An instrument's control panel needs a clear layer between its steel front and the printed film that users touch. It must keep splashes and 70% ethanol from display and lamps.

From the panel's centre, in mm:
- The film is 231 x 49 with 11 mm corners. It is open over the display (82 x 25 at x = -40) and over three 3 mm lamps at (24, 0), (43.3, 0) and (51.7, 0).
- The steel is open 88 x 31 behind the display.
- Four key plungers rise through 10.5 mm holes at (24, ±10) and (47.5, ±10) and end 1.0 above the steel. The film's key domes are 0.6 high inside. Plungers must not touch them at rest, and the idle gap should stay under 0.2.
- A 6 mm knob shaft passes 8 mm holes in steel and film at (82.5, 1). It turns in a 7 mm bush that ends 1.5 above the steel.

Annual need: 1,000.

A pane just over the display would leave the lamps open and put a step under the film. I make the layer as large as the film, 231 x 49 mm with the same 11 mm corners, so the film lies flat and is backed to its edge. It runs unbroken across display and lamps. The only openings are four 10.5 mm holes for the plungers, which the film covers, and an 8 mm hole for the knob's shaft. That last hole is the one way left for liquid.

The keys fix the thickness. At 0.5 mm the domes' inside is 0.5 + 0.6 = 1.1 mm above the steel, 0.1 clear of the plungers. At 0.25 mm the plungers would press on the film all the time.

Polycarbonate is clear and tough enough to span the 88 x 31 mm opening at that thickness. The sheet has an adhesive back and is cut with a steel-rule die, which is cheap and makes all the holes in one stroke.

The part in OpenSCAD (millimetres):

```openscad
// Window.

$fn = 96;

OVERLAY = [231, 49];
OVERLAY_R = 11;
PANE_T = 0.5;
KEYS = [for (y = [10, -10], x = [24, 47.5]) [x, y]];
KEY_HOLE = 10.5;
KNOB_AT = [82.5, 1];
STEM_HOLE = 8;

module rounded_rectangle(size, r) {
    offset(r) square([size[0] - 2 * r, size[1] - 2 * r], center = true);
}

// Circles of one diameter at their places.
module holes(d, places) {
    for (p = places) translate(p) circle(d = d);
}

module window() {
    linear_extrude(PANE_T) difference() {
        rounded_rectangle(OVERLAY, OVERLAY_R);
        holes(KEY_HOLE, KEYS);
        holes(STEM_HOLE, [KNOB_AT]);
    }
}

window();
```
